This board carries the batteries and autopilot of an electric drone inside its closed hull.

Datum: board centre, x sideways, y fore and aft.
- Support: two beams along x at y = ±70 mm, with 8 mm wide pads at x = ±22.5, ±67.5 and ±112.5 mm.
- Fixing: eight M3 threads at radius 156 mm, 20 and 56 degrees from the x axis in each quarter.
- Batteries: two, each 125 mm in x, 230 in y and 70 high, side by side. They weigh 70 N together and press with 460 N in a hard landing. Some users fit smaller ones.
- Four 20 mm straps hold them: two round the lengths at x = ±45 mm, two round both packs at y = ±40 mm.
- Autopilot and power board: M3 on 30.5 mm squares, fore and aft of the packs.
- Battery leads go down to controllers, stuck with thermal tape on the aluminium belly, which sheds their 80 W to the rotors' wash outside.
- It passes a 366 mm hatch.
- 300 a year.

460 N would bend any thin board that had to span it. Here the packs lie across both beams, so the load goes straight through the board into the pads. That lets it be 1.5 mm phenolic laminate, which also insulates under the batteries.

A 326 mm disc reaches past the screws and drops through the hatch. The line over each beam stays solid: the four large openings, 120 x 28 mm, end at y = ±60 mm. They save weight. Full-size packs cover them, so they can't be counted on for air; the controllers cool through the belly instead.

Strap slots come in rows at 16 mm pitch, so a smaller pack can be strapped close. Four windows of 40 x 26 mm pass the leads of smaller packs; full-size packs cover them, and their leads go down past the board's edge. The two 30.5 mm patterns sit at y = ±141 mm, beyond the packs' ends. Router work needs no tooling, which suits 300 boards.

The part in build123d (millimetres):

```python
"""Centre board. The packs' weight goes straight through it into the beams, so it doesn't bend under them, and the autopilot stays level."""

import math
from build123d import *

def sin(degrees):
    return math.sin(math.radians(degrees))


def cos(degrees):
    return math.cos(math.radians(degrees))


CORNERS = [(sx, sy) for sx in (-1, 1) for sy in (-1, 1)]
THIN_T = 1.5
ROUTED_R = 2
M3_CLEAR = 3.4
ARC_R = 156
ARC_W = 14
ARC_NUT_ANGLES = (20, 56)
BOARD_D = 2 * ARC_R + ARC_W
PACK_L = 230
PACK_W = 125
VENT_L, VENT_W, VENT_PITCH, SIDE_VENT_L, SIDE_VENT_X = 120, 28, 36, 66, 109
STRAP_L, STRAP_W, STRAP_PITCH, LONG_STRAP_X, CROSS_STRAP_Y = 36, 8, 16, 45, 40  # slots
LEAD_WINDOW, LEAD_WINDOW_AT = (40, 26), (92, 97)
AVIONICS_PITCH, AVIONICS_Y = 30.5, 141  # 30.5 mm stacks of autopilot and power board, fore and aft of the packs
BOARD_SCREWS = [(sx * ARC_R * cos(a), sy * ARC_R * sin(a)) for sx, sy in CORNERS for a in ARC_NUT_ANGLES]  # 11 or more from the packs


def centre_board_outline():
    with BuildSketch() as outline:
        Circle(BOARD_D / 2)
        with GridLocations(VENT_PITCH, 0, 4, 1):  # along the span from beam to beam
            SlotOverall(VENT_L, VENT_W, rotation=90, mode=Mode.SUBTRACT)
        with GridLocations(2 * SIDE_VENT_X, 0, 2, 1):
            SlotOverall(SIDE_VENT_L, VENT_W, mode=Mode.SUBTRACT)
        for sx, sy in CORNERS:  # strap slots, and a window for the packs' leads
            with Locations([(sx * (PACK_W + STRAP_W / 2 - k * STRAP_PITCH), sy * CROSS_STRAP_Y) for k in range(4)]):
                SlotOverall(STRAP_L, STRAP_W, rotation=90, mode=Mode.SUBTRACT)
            with Locations([(sx * LONG_STRAP_X, sy * (PACK_L / 2 + STRAP_W / 2 - k * STRAP_PITCH)) for k in range(3)]):
                SlotOverall(STRAP_L, STRAP_W, mode=Mode.SUBTRACT)
            with Locations((sx * LEAD_WINDOW_AT[0], sy * LEAD_WINDOW_AT[1])):
                RectangleRounded(*LEAD_WINDOW, 2 * ROUTED_R, mode=Mode.SUBTRACT)
        with Locations(BOARD_SCREWS):
            Circle(M3_CLEAR / 2, mode=Mode.SUBTRACT)
        with GridLocations(0, 2 * AVIONICS_Y, 1, 2), GridLocations(AVIONICS_PITCH, AVIONICS_PITCH, 2, 2):
            Circle(M3_CLEAR / 2, mode=Mode.SUBTRACT)
    return outline.sketch


with BuildPart() as board:
    extrude(centre_board_outline(), THIN_T)

result = board.part
```
